This is the emitter of a static-eliminator bar: the sharp point at which air is ionized. It is crimped into a blind hole, 0.7 mm across and 1.1 mm deep, in a bronze collar. Counted from the axis of the high-voltage core, the hole's floor is at 2.9 mm and the tip must be at 6.7 mm, where it stands 2.8 mm behind the bar's front. It runs at about 4 kV AC in a steady corona with ozone, and is brushed or wiped with alcohol from the front. The maker needs 40,000 a year.

Corona slowly eats a point, and brushing bends a soft one. Tungsten stands up to both, so the needle is tungsten, left bare.

It is cut from 0.7 mm rod, so the shank that fits the hole needs no machining. The length follows from the two heights: 6.7 − 2.9 = 3.8 mm.

A turned cone would be slow on such a small, hard piece. Three flat facets, ground lengthwise on a diamond wheel at 10° to the axis, meet in a sharp point instead. They run back about 2 mm from the tip. That leaves 1.8 mm of full round shank, of which 1.1 mm sits in the hole, so the crimp closes on whole rod.

The part in OpenSCAD (millimetres):

```openscad
// Needle. Its foot, on the hole's floor, is at z = 0 and its tip points to +z.
// FRONT and TIP_Y count from the core's axis, and are negative towards the bar's front.

$fn = 96;

FRONT = -9.5;
COLLAR_D = 8;
NEEDLE_D = 0.7;
NEEDLE_SEAT = 1.1;  // crimped in a blind hole, whose floor sets the tip's height
FACETS = 3;  // the ground point
FACET_ANGLE = 10;
TIP_Y = FRONT + 2.8;  // the tips clear a finger laid on the bar's front
NEEDLE_L = -TIP_Y - COLLAR_D / 2 + NEEDLE_SEAT;
EPS = 0.01;

// A pyramid with its apex at the needle's tip and a flat facing +x.
module ground_point() {
    h = NEEDLE_L + EPS;
    translate([0, 0, -EPS])
        rotate([0, 0, 180 / FACETS])
            cylinder(h = h, r1 = h * tan(FACET_ANGLE) / cos(180 / FACETS), r2 = 0, $fn = FACETS);
}

module needle() {
    intersection() {
        cylinder(h = NEEDLE_L + EPS, d = NEEDLE_D);
        ground_point();
    }
}

needle();
```
